Under the deck of a survey arm's stage lie the plugs that part the arm's cables, and the opening above them needs a lid that comes off with a hex key. The opening is 76 x 104 mm with 9 mm corner radii, and from its centre the deck has four M3 threads at ±41 and ±55 mm; the lid lies on top of the deck, indoors, and must bear a hand leaning on it with 100 N. Two lids a year are enough.

A flat lid needs no more than a laser-cut sheet. I use 5052-H32, 2 mm thick and deburred.

For the hand's 100 N I take a strip 76 mm wide across the short span. The bending moment is 100 x 76 / 4 = 1,900 N mm on a section modulus of 51 mm³, or about 37 MPa, far below what this sheet yields at.

The lid is 94 x 122 mm, so it laps the deck by 9 mm all round. That puts the four 3.4 mm screw holes 6 mm in from each edge, and the 6 mm corner radius is centred on them. Button heads stand on top, since 2 mm is too thin to sink them. There is no fold, hinge or seal: four screws out, and the plugs are in reach.

The model, in build123d:

```python
"""Deck hatch."""

import math
from dataclasses import dataclass, replace
from build123d import *

BOSS_D = 9.5
PITCH = {2: 0.4, 2.5: 0.45, 3: 0.5, 4: 0.7, 5: 0.8, 6: 1}
CLEARANCE = {2: 2.4, 2.5: 2.9, 3: 3.4, 4: 4.5, 5: 5.5, 6: 6.6}  # ISO 273 medium
COUNTERBORE = {2: 4.4, 2.5: 5.2, 3: 6.5, 4: 8, 5: 9.5, 6: 11}
CAP = "ISO4762"
BUTTON = "ISO7380"
HATCH = (76, 104)
HATCH_LAP = 9
HATCH_T = 2
HATCH_CORNER = 6
CUT = Mode.SUBTRACT
ABOVE, BELOW = (Align.CENTER, Align.CENTER, Align.MIN), (Align.CENTER, Align.CENTER, Align.MAX)
AXES = {"x": Vector(1, 0, 0), "y": Vector(0, 1, 0), "z": Vector(0, 0, 1)}


def direction(way):
    return AXES[way[1]] * (1 if way[0] == "+" else -1)


def point(axis, level, u=0, v=0):
    """A point of the plane square to an axis; u and v are the other two coordinates in the order x, y, z."""
    return Vector({"x": (level, u, v), "y": (u, level, v), "z": (u, v, level)}[axis])


def facing(way, level, u=0, v=0, heading=0):
    """A place on that plane whose z points along way and whose x points to heading."""
    return Plane(point(way[1], level, u, v), point(way[1], 0, *polar(1, heading)), direction(way)).location


def polar(radius, angle, about=(0, 0)):
    return about[0] + radius * math.cos(math.radians(angle)), about[1] + radius * math.sin(math.radians(angle))


def four(u, v, about=(0, 0)):
    return [(about[0] + a * u, about[1] + b * v) for a, b in ((1, 1), (-1, 1), (-1, -1), (1, -1))]


def outline(*corners):
    """Sketch of a polygon; a corner (u, v, r) is rounded."""
    points = [c[:2] for c in corners]
    if sum(a[0] * b[1] - a[1] * b[0] for a, b in zip(points, points[1:] + points[:1])) < 0:
        points.reverse()
    with BuildSketch(mode=Mode.PRIVATE) as sketch:
        Polygon(*points, align=None)
        for u, v, radius in (c for c in corners if len(c) == 3 and c[2]):
            fillet(sketch.vertices().sort_by_distance((u, v, 0))[0], radius)
    return sketch.sketch


def laid(axis, level, sketch):
    plane = {"x": Plane.YZ.offset(level), "y": Plane.XZ.offset(-level), "z": Plane.XY.offset(level)}[axis]
    return sketch.face().moved(plane.location)


@dataclass(frozen=True)
class Screws:
    """A set of screws. Each place lies on the tapped face, with z toward the head; grip is what is clamped."""
    thread: float
    length: float
    grip: float
    places: tuple
    head: str = CAP

    def at(self, *frames):
        return replace(self, places=tuple(frame * place for frame in frames for place in self.places))

    def __add__(self, other):
        return replace(self, places=self.places + other.places)

    def without(self, other):
        return replace(self, places=tuple(place for place in self.places if all((place.position - taken.position).length > 1 for taken in other.places)))

    @property
    def depth(self):
        return math.ceil(self.length - self.grip + 3.5 * PITCH[self.thread])

    @property
    def heads(self):
        return [place * Pos(0, 0, self.grip) for place in self.places]

    def tap(self, depth=None):
        with Locations(*self.places):
            Cylinder(self.thread / 2, depth or self.depth, align=BELOW, mode=CUT)

    def clear(self, sink=0):
        with Locations(*self.places):
            Cylinder(CLEARANCE[self.thread] / 2, self.grip, align=ABOVE, mode=CUT)
        if sink:
            with Locations(*self.heads):
                Cylinder(COUNTERBORE[self.thread] / 2, sink, align=ABOVE, mode=CUT)

    def bosses(self, skin, reach=60):
        """Hollow bosses from the tapped face out to a cover's skin."""
        for place in self.places:
            add(Solid.make_cylinder(BOSS_D / 2, reach, Plane(place)) & skin)
        self.clear(sink=reach)

    def threads(self, depth=None):
        return [{"male": False, "d": self.thread, "pitch": PITCH[self.thread], "from": list(place.position),
                 "to": list((place * Pos(0, 0, -(depth or self.depth))).position)} for place in self.places]


def screws(thread, length, grip, way, level, spots, head=CAP):
    return Screws(thread, length, grip, tuple(facing(way, level, *spot) for spot in spots), head)


def skin(rows, inset=0, mode=Mode.ADD):
    """Lofts a sculpted body through rows; an inset one is the room inside, and runs out at both ends."""
    sections = []
    for k, (z, x0, x1, y0, y1, *radii) in enumerate(rows):
        z += inset / 8 * ((k == len(rows) - 1) - (k == 0))
        x0, x1, y0, y1, front, rear = x0 + inset, x1 - inset, y0 + inset, y1 - inset, radii[0] - inset, radii[-1] - inset
        sections.append(laid("z", z, outline((x0, y0, rear), (x1, y0, front), (x1, y1, front), (x0, y1, rear))))
    loft(sections, mode=mode)


HATCH_SCREWS = screws(3, 8, HATCH_T, "+z", 0, four(*[size / 2 + HATCH_LAP - HATCH_CORNER for size in HATCH]), BUTTON)

with BuildPart() as hatch:
    with BuildSketch():
        RectangleRounded(*[size + 2 * HATCH_LAP for size in HATCH], HATCH_CORNER)
    extrude(amount=HATCH_T)
    HATCH_SCREWS.clear()

result = hatch.part
```
